Job: pass the push of a clamping stud to a round aluminium collar without marking it. The collar carries the side grip of a handheld welder, and users reset the grip many times a day.

Interfaces, measured from the collar's axis:
- Collar seat 64 diameter, 13.2 long.
- Stud on a radial line through the middle of the seat. Its plain tip is 6.8 across and 4 long, and ends 36 out when tight.
- A steel block stands across the stud from 41 outward.
- The legs of a steel band pass on both sides, 16 from the stud's line at 39 out and further apart closer in.

The stud pushes with 1.5 kN and turns while it does so. The piece must stay in place when the stud is eased by one turn of 1.5 mm. Make 3,000 a year.

A bare stud tip would dent the collar, so the pad spreads 1.5 kN over a curved face 12.4 mm long between its chamfered ends and, between the rounded corners of its 24 mm width, 21.3 wide: about 5.7 MPa. The face has a radius of 32.0 mm to match the seat.

All the shape lies in one section: a curve, two sides and a flat back. I extrude that section in 6063-T6 and saw it into 13 mm lengths, which leaves the sawn edges to break and one hole to sink with an end mill, as the stud's flat tip needs a flat floor. The section's corners are rounded to 1 mm, so the pad's sides don't dig into the collar. The saw leaves the two ends sharp, though, and their curved edges lie on the collar too, where they'd mark it: a chamfer of 0.3 mm all round each end breaks them.

The hole is 7 mm across and 3 deep, and takes the stud's 6.8 mm tip. One turn out draws the tip back 1.5 mm, so it still sits 1.5 deep and the pad can't drop out. Under the hole 4 mm of metal remains. The back lies 39 mm out, 2 clear of the block.

The part in build123d (millimetres):

```python
"""Thrust pad."""

from build123d import *

BAND_SEAT_D = 64
BAND_W = 13
BAND_PLAY = 0.1
PAD_END = 39
PAD_W = 24
STUD_TIP = 36
DOG_D = 7
BASE = (Align.CENTER, Align.CENTER, Align.MIN)


def pad_outline():
    with BuildSketch() as outline:
        Rectangle(PAD_END, PAD_W, align=(Align.MAX, Align.CENTER))
        Circle((BAND_SEAT_D + BAND_PLAY / 2) / 2, mode=Mode.SUBTRACT)
        fillet(outline.vertices(), 1)
    return outline.sketch


with BuildPart() as pad:
    extrude(pad_outline(), BAND_W)
    chamfer(pad.faces().filter_by(Plane.XY).edges(), 0.3)  # keeps the sawn ends from marking the collar
    with Locations(Location((-STUD_TIP, 0, BAND_W / 2), (0, -90, 0))):
        Cylinder(DOG_D / 2, PAD_END, align=BASE, mode=Mode.SUBTRACT)  # takes the stud's dog point

result = pad.part
```
